- Job: seal a small battery lid on the rear panel of a robot against coolant splashes. The lid comes off whenever cells are changed.
- Datum: middle of the door.
- Panel: flat aluminium, 4 mm thick, with a door opening of 64 × 42 mm, corners 4 mm.
- Lid: flat aluminium, only 2 mm thick, 88 × 56 mm, corners 5 mm.
- Four M3 screws at (±38, ±17) go through lid and seal into the panel. They are done up until the lid stands 1 mm off the panel; neither lid nor panel sets that gap.
- Quantity: 400 a year.

The lid is 2 mm sheet held at four points, 76 mm apart along its length. Solid rubber would push back hard enough to bow it between the screws and open a leak, so the seal is soft closed-cell nitrile foam. At 1.5 mm thick it is squeezed by a third in the 1 mm gap.

It is die cut to the lid's own outline, 88 × 56 mm, with the door's 64 × 42 opening. That leaves a band 7 mm wide along the long sides and 12 mm at the ends. The four 6 mm holes for the screws and their spacers sit in the wide ends with 3 mm of foam on either side, so the seal runs unbroken between each screw and the door. The screws also hold it in place while the lid goes on.

Each hole holds a steel spacer 6 mm across, 3.2 mm in the bore and 1 mm thick, which stops its screw at the 1 mm gap. Neither lid nor panel would do so, and the foam pushes back with only some 20 N a screw, while an M3 done up to 0.5 N m pulls about 800 N. Without the spacers it would crush the foam at the ends, which then wouldn't spring back fully after the next change of cells. They are loose pieces, so all four must go back with the lid each time.

The model, in build123d:

```python
"""Lid gasket. The middle of the door lies at x = 0, y = 170."""

import math
from typing import NamedTuple
from build123d import *

def corners(u, v, centre=(0, 0)):
    return [(centre[0] + a * u, centre[1] + b * v) for a, b in ((1, 1), (-1, 1), (-1, -1), (1, -1))]


TOP = Plane.XY
UP = (Align.CENTER, Align.CENTER, Align.MIN)
CLEAR = {3: 3.4, 4: 4.5, 5: 5.5, 6: 6.6, 8: 9, 10: 11}  # ISO 273 medium
DRILL_POINT = math.tan(math.radians(20))  # of a 140 degree drill


def stand(side, points, height):
    return [side.location * Pos(u, v, height) for u, v in points]


class Pockets(NamedTuple):
    """Pockets, slots or notches with round corners, at places (u, v, turn)."""
    note: str
    side: Plane
    size: tuple
    radius: float
    top: float
    floor: float
    places: list

    def waste(self):
        with BuildSketch() as shape:
            with Locations(*(Location((u, v), turn) for u, v, turn in self.places)):
                SlotOverall(*self.size) if 2 * self.radius == self.size[1] else RectangleRounded(*self.size, self.radius)
        extrude(self.side.offset(self.floor) * shape.sketch, amount=self.top - self.floor + 0.2, dir=self.side.z_dir)


class Holes(NamedTuple):
    """Holes that are "drilled" or "reamed" (through, or blind with the drill's point), or "spot" faces."""
    note: str
    side: Plane
    points: list
    d: float
    top: float
    floor: float
    kind: str = "drilled"
    blind: bool = False

    def waste(self):
        with Locations(*stand(self.side, self.points, self.floor - (not self.blind and self.kind != "spot"))):
            Cylinder(self.d / 2, self.top - self.floor + 1.2, align=UP)
            if self.blind:
                Cone(self.d / 2, 0, self.d / 2 * DRILL_POINT, align=UP, rotation=(180, 0, 0))


def machine(features):
    """Cuts the features from the part that is being built."""
    with BuildPart() as chips:
        for feature in features:
            feature.waste()
    add(chips.part, mode=Mode.SUBTRACT)


def spots(screws):
    return [screw[:2] for screw in screws]


FOAM_SHEET = 1.5  # soft closed-cell nitrile foam (ASTM D1056 2B1), squeezed by a third, seals the thin plates, which solid rubber would bow


class Plate(NamedTuple):
    """A flat piece: an outline of corners (x, y, radius), anticlockwise, and what is cut in it."""
    outline: list
    thick: float
    cuts: list

    def sketch(self):
        with BuildSketch() as shape:
            Polygon(*spots(self.outline), align=None)
            for x, y, radius in self.outline:
                fillet(shape.vertices().sort_by_distance((x, y, 0))[0], radius)
        return shape.sketch

    def make(self):
        with BuildPart() as part:
            extrude(self.sketch(), amount=self.thick)
            machine(self.cuts)
        return part.part


def oblong(size, radius, centre=(0, 0)):
    return [(u, v, radius) for u, v in corners(size[0] / 2, size[1] / 2, centre)]


LID_Z, LID_SIZE, LID_THICK, DOOR = 170, (88, 56), 2, (64, 42)
LID_SCREWS = corners(38, 17, (0, LID_Z))
LID_SPACER = (3.2, 6, 1)  # bore, outside, height: a steel one round each screw stops the lid at the gap, before the foam is crushed


def window(note, size, radius, thick, at=(0, 0)):
    return Pockets(note, TOP, size, radius, thick, -0.5, [(*at, 0)])


def clear(note, points, screw, thick):
    return Holes(note, TOP, points, CLEAR[screw], thick, 0)


BATTERY_LID = Plate(oblong(LID_SIZE, 5, (0, LID_Z)), LID_THICK, [clear("screws", LID_SCREWS, 3, LID_THICK)])
LID_GASKET = Plate(BATTERY_LID.outline, FOAM_SHEET, [window("opening", DOOR, 4, FOAM_SHEET, (0, LID_Z)), Holes("spacers", TOP, LID_SCREWS, LID_SPACER[1], FOAM_SHEET, 0)])

result = LID_GASKET.make()
```
